Behind a spindle motor's rear shield sit a toothed wheel, a sensor and a circuit board, which reach 81 mm from the axis and 30 mm from the shield's face, and they must be shut off from cooling air that carries coolant mist. The shield offers a flat ring out to a radius of 120 mm, with an O-ring of 2 mm cord in a groove 1.55 mm deep at a radius of 98 mm, and six M5 threads on a 216 mm circle. Four tie nuts also sit on the shield's face, and their flanges reach in to 114.1 mm from the axis. A cover is wanted for 1,000 motors a year.

The contents fit in a plain round cup, and air flows evenly round one. Spinning forms it from 1.5 mm DC01 over a simple mandrel, which costs far less than a drawing tool at this volume.

The cup is 176 mm across inside and 31 mm deep, so it clears the contents by 7 mm at the side and 1 mm at the top. The rims are bent to generous radii, as spinning wants.

Its flange is 227 mm across, which leaves 0.6 mm to the tie nuts. The flat part begins about 93 mm from the axis, inside the O-ring, and squeezes the cord by 0.45 mm, or 22%. Six 5.5 mm holes outside the seal keep the screws out of the closed space. Zinc plating protects the steel from the mist.

The part in build123d (millimetres):

```python
"""Encoder cover. A spun cup; its flange lies on z = 0."""

from build123d import *

CLEARANCE = {3: 3.4, 4: 4.5, 5: 5.5, 6: 6.6, 10: 11}
SHEET_T = 1.5
CUP_R, CUP_DEEP, CUP_BEND, CUP_RIM_BEND, CUP_FLANGE_R = 88, 31, 6, 4, 113.5
CUP_SCREW_R = 108
CUP_SCREWS = 6
CUP_SCREW_START = 30


def outline(corners, plane=Plane.XY):
    """A sketch through corners (x, y), or (x, y, radius) where they are rounded."""
    anticlockwise = sum(a[0] * b[1] - b[0] * a[1] for a, b in zip(corners, corners[1:] + corners[:1])) > 0
    with BuildSketch(plane) as sketch:
        Polygon(*[c[:2] for c in corners[:: 1 if anticlockwise else -1]], align=None)
        for x, y, radius in (c for c in corners if len(c) == 3):
            fillet(sketch.vertices().sort_by_distance((x, y, 0))[0], radius)
    return sketch.sketch


def section(corners):
    """Half a round piece, as (radius, z)."""
    return outline(corners, Plane.XZ)


inside = [(0, CUP_DEEP), (CUP_R, CUP_DEEP, CUP_BEND), (CUP_R, 0, CUP_RIM_BEND + SHEET_T), (CUP_FLANGE_R, 0)]
outside = [(CUP_FLANGE_R, SHEET_T), (CUP_R + SHEET_T, SHEET_T, CUP_RIM_BEND), (CUP_R + SHEET_T, CUP_DEEP + SHEET_T, CUP_BEND + SHEET_T), (0, CUP_DEEP + SHEET_T)]
with BuildPart() as cover:
    revolve(section(inside + outside), Axis.Z)
    with PolarLocations(CUP_SCREW_R, CUP_SCREWS, CUP_SCREW_START):
        Hole(CLEARANCE[5] / 2, 2 * SHEET_T)

result = cover.part
```
